Clippings leave a mower deck through a side outlet, and this removable part turns them down and to the rear; 50,000 a year, in wet grass and sun. In mm from the blade axis (x outward, 12° forward of square to the mower's travel; y forward, square to x; z above ground), the outlet spans y −98 to 98 and z 62 to 102 in a round wall of 274 radius at its foot, under a deck top at z 150. The part hangs on two steel hooks, 12 wide and 2 thick, which bend up from a plate on the deck's top at x 201, y ±38, and rise outward at 65° to tips at x 205.6 to 207.4, z 158, and it must lift off along them; a sprung flap hinged at x 190, z 166 rests on it, with a 1.8 thick rib at y −101.5 that reaches down to z 98 from x 289 outward.

It must come off by hand and take the blows of clippings, so it is one light PP shell with 2.5 mm walls, 2.8 mm at the sides.

A tongue 106 to 116 mm wide reaches over the deck's shoulder. Two slots in it, 12.6 × 3.8 mm, drop over the hooks, and the flap above keeps it there. The inner side follows the deck's outside with up to about 1 mm of clearance, so it cannot swing.

Two side walls lead outward and to the rear. The roof falls from 118 mm to about 40 mm at its outer end, which throws the grass down. The shell is open below and along its outer rear side, and its lower edge stays 35 mm above the ground.

A border and two ribs raised by 5 mm stiffen the roof. A 5 mm slot takes the flap's rib. All of this leaves the mould without slides.

The model, in FreeCAD:

```python
"""Side chute."""

import math

import FreeCAD as App
import Part
from FreeCAD import Vector


def both(half):
    """An outline, from its half on one side of the x axis."""
    return [*half, *((x, -y, *rest) for x, y, *rest in reversed(half) if y)]


WALL = 2.5
DRAFT = 1
DECK_R = 268
SKIRT = 6
SKIRT_Z = 44
WALL_Z = 54
SHOULDER_Z = 118
DECK_Z = 150
FLAP_R = 190
FLAP_RIB_Y = -101.5
CHUTE_HOOKS = (-38, 38)
HOOK_R = 204


def miter(before, after, t):
    """The way a corner moves when the two sides at it move in by t."""
    return (before + after) * (t / (1 + before.dot(after)))


def shrink(outline, t):
    """Moves a sketch in by t. Its arcs keep their centres."""
    return [
        (centre, radius - t, before, after) if radius else (centre + miter(before, after, t), 0, before, after)
        for centre, radius, before, after in outline
    ]


def sketch(corners, inset=0):
    """An outline through corners (x, y) or (x, y, radius), moved in by inset.

    Each corner is held as its centre, its radius (negative in a hollow corner)
    and the inward normals of the sides before and after it.
    """
    points = [Vector(c[0], c[1], 0) for c in corners]
    pairs = list(zip(points, points[1:] + points[:1]))
    up = Vector(0, 0, 1 if sum(a.cross(b).z for a, b in pairs) > 0 else -1)
    normals = [up.cross((b - a).normalize()) for a, b in pairs]
    outline = []
    for i, corner in enumerate(corners):
        before, after = normals[i - 1], normals[i]
        radius = corner[2] if len(corner) > 2 else 0
        if before.cross(after).dot(up) < 0:
            radius = -radius
        outline.append((points[i] + miter(before, after, radius), radius, before, after))
    return shrink(outline, inset)


def rect(x0, x1, y0, y1, radius=0):
    return sketch([(x0, y0, radius), (x1, y0, radius), (x1, y1, radius), (x0, y1, radius)])


def corner_ends(outline):
    """The points where each corner of a sketch starts and ends."""
    return [(centre - before * radius, centre - after * radius) for centre, radius, before, after in outline]


def face(outline):
    """The flat face within a sketch."""
    ends = corner_ends(outline)
    edges = []
    for i, (centre, radius, before, after) in enumerate(outline):
        edges.append(Part.makeLine(ends[i - 1][1], ends[i][0]))
        if radius:
            middle = centre - (before + after).normalize() * radius
            edges.append(Part.Arc(ends[i][0], middle, ends[i][1]).toShape())
    return Part.Face(Part.Wire(edges))


def pad(outline, start, end, taper=0):
    """Extrudes a sketch from start to end, drawing in by taper."""
    base = Vector(0, 0, start)
    rise = Vector(0, 0, end - start)
    if not taper:
        return face(outline).extrude(rise).translated(base)

    drawn = shrink(outline, abs(end - start) * math.tan(math.radians(taper)))
    near = corner_ends(outline)
    far = [(a + rise, b + rise) for a, b in corner_ends(drawn)]
    faces = [face(outline), face(drawn).translated(rise)]
    for i, (centre, radius, before, after) in enumerate(outline):
        side = [near[i - 1][1], near[i][0], far[i][0], far[i - 1][1]]
        faces.append(Part.Face(Part.makePolygon(side + side[:1])))
        if radius:
            line = Part.makeLine(near[i][0], far[i][0])
            angle = math.degrees(before.getAngle(after))
            faces.append(line.revolve(centre, before.cross(after), angle))
    return Part.Solid(Part.Shell(faces)).translated(base)


def upright(shape):
    """Turns a shape from the XY plane up to the XZ plane."""
    return shape.rotated(Vector(0, 0, 0), Vector(1, 0, 0), 90)


def above(origin, normal, t):
    """The space above a sloping plane, which is lowered by t."""
    normal = Vector(*normal).normalize()
    return Part.makeCylinder(1000, 600, Vector(*origin) - normal * t, normal)


def chute_roof(t):
    return (
        pad(sketch([(225, 124), (252, 124, 20), (440, -45), (355, -306), (225, -108)], t), 25 - t, 130, 8)
        .common(upright(pad(sketch([(200, 0), (200, 118), (268, 118, 20), (420, 41), (460, 0)], t), -320, 320)))
        .cut(above((322, -254, 70), (0.4, -0.17, 1), t))
        .cut(above((398, -9, 42), (0.66, 0.56, 1), t))
    )


def chute_form(t=0):
    rim = [(420, 30), (397, 30), (363, -66), (293, -300), (420, -300)]
    ribs = [(322, -4), (322, -24), (378, -84), (388, -74)], [(272, -126), (259, -131), (324, -230), (336, -223)]
    edge = pad(sketch(rim, t), 30 - t, 130, DRAFT)
    for rib in ribs:
        edge = edge.fuse(pad(sketch(rib, t), 30 - t, 130, DRAFT))

    # the tongue that hangs on the hooks
    tongue = pad(sketch(both([(180, 54), (290, 60)]), t), 60 - t, 160, 1.2).common(
        upright(pad(sketch([(175, 50), (175, 158), (222, 158, 15), (268, 134, 15), (288, 50)], t), -70, 70))
    )
    return chute_roof(t - 5).common(edge).fuse(chute_roof(t)).fuse(tongue).removeSplitter()


# The skin of the form, one wall thick
chute = chute_form().cut(chute_form(WALL))
chute = chute.common(
    pad(sketch([(200, 140), (300, 140), (400, -4), (378, -67, 60), (318, -270), (200, -270)]), 35, 170, -0.6)
)

# A section (radius, z), revolved about z through the half turn that faces the chute
section = sketch([(0, 0), (DECK_R + SKIRT + 1, 0), (DECK_R + SKIRT, SKIRT_Z + 1), (DECK_R + 1, WALL_Z + 1), (DECK_R, SHOULDER_Z, 25), (208, DECK_Z), (0, DECK_Z)])
deck = (
    upright(face(section))
    .rotated(Vector(0, 0, 0), Vector(0, 0, 1), -90)
    .revolve(Vector(0, 0, 0), Vector(0, 0, 1), 180)
)
chute = chute.cut(deck)

for y in CHUTE_HOOKS:
    chute = chute.cut(pad(rect(HOOK_R, HOOK_R + 3.8, y - 6.3, y + 6.3), DECK_Z, 170))
chute = chute.cut(
    pad(rect(FLAP_R + 90, FLAP_R + 120, FLAP_RIB_Y - 2.5, FLAP_RIB_Y + 2.5, 2), SHOULDER_Z, 90, -DRAFT)
)  # takes the flap's rib

result = chute.removeSplitter()
Part.show(result)
```
